The end turns of a 24 V motor winding lie over an anodised aluminium trough. Something must keep a bulging wire from touching the metal.

1. The trough floor is flat, between diameters of 53.6 and 74.6 mm.
2. The wires lie 1.8 mm above it. At least 1.5 mm must stay free for them to bulge.
3. A slot for the leads passes through the floor. It is 13 mm long and 3.8 mm wide, centred 29.1 mm from the axis, with its length across the radius. It must stay open.
4. The insulation must stay in place before the winding is fitted, without clamps.
5. The winding is switched off at 115 °C.
6. We need 1,500 a year.

Only 0.3 mm of height is available, so a film suits better than a moulded tray. Self-adhesive PET, 0.25 mm thick, leaves 1.55 mm for the wires and holds itself to the floor. A steel-rule die cuts it, which is a small tool for 1,500 a year.

The ring keeps 0.2 mm from both walls of the trough, so it lies flat without creeping up an edge.

The lead slot's inner edge is 27.2 mm from the axis, and the trough starts at 26.8 mm. With 0.2 mm of play at each, a closed hole would leave no film between them. The cut-out is therefore a notch, open at the inner edge. It is 13.4 mm wide, with 2 mm corner radii so that the film does not tear there.

The notch leaves the floor uncovered between the slot and the trough's inner wall. This strip is 0.4 mm wide at the middle of the slot and about 3 mm at its ends, and a bulging wire could touch bare metal there. The strip therefore gets a coat of neutral-curing silicone, 0.2 to 0.3 mm thick, up to the film's edges but not over them. This leaves at least 1.5 mm for the wires. The silicone is kept out of the slot, and cures before the winding is fitted. The model shows the film alone.

The model, in build123d:

```python
"""Winding liner."""

from build123d import *

TROUGH_D = 74.6
LINER_T, LINER_PLAY, LINER_R = 0.25, 0.2, 2  # insulating film on its floor
STACK_SEAT_D = 53.6
LEAD_SLOT_X = 29.1
LEAD_SLOT_L = 13
LEAD_SLOT_W = 3.8

with BuildPart() as liner:
    with BuildSketch():
        Circle(TROUGH_D / 2 - LINER_PLAY)
        Circle(STACK_SEAT_D / 2 + LINER_PLAY, mode=Mode.SUBTRACT)
        # notch for the leads; silicone coats the floor between their slot and the inner wall
        RectangleRounded(LEAD_SLOT_X + LEAD_SLOT_W / 2 + LINER_PLAY, LEAD_SLOT_L + 2 * LINER_PLAY, LINER_R, align=(Align.MIN, Align.CENTER), mode=Mode.SUBTRACT)
    extrude(amount=LINER_T)

result = liner.part
```
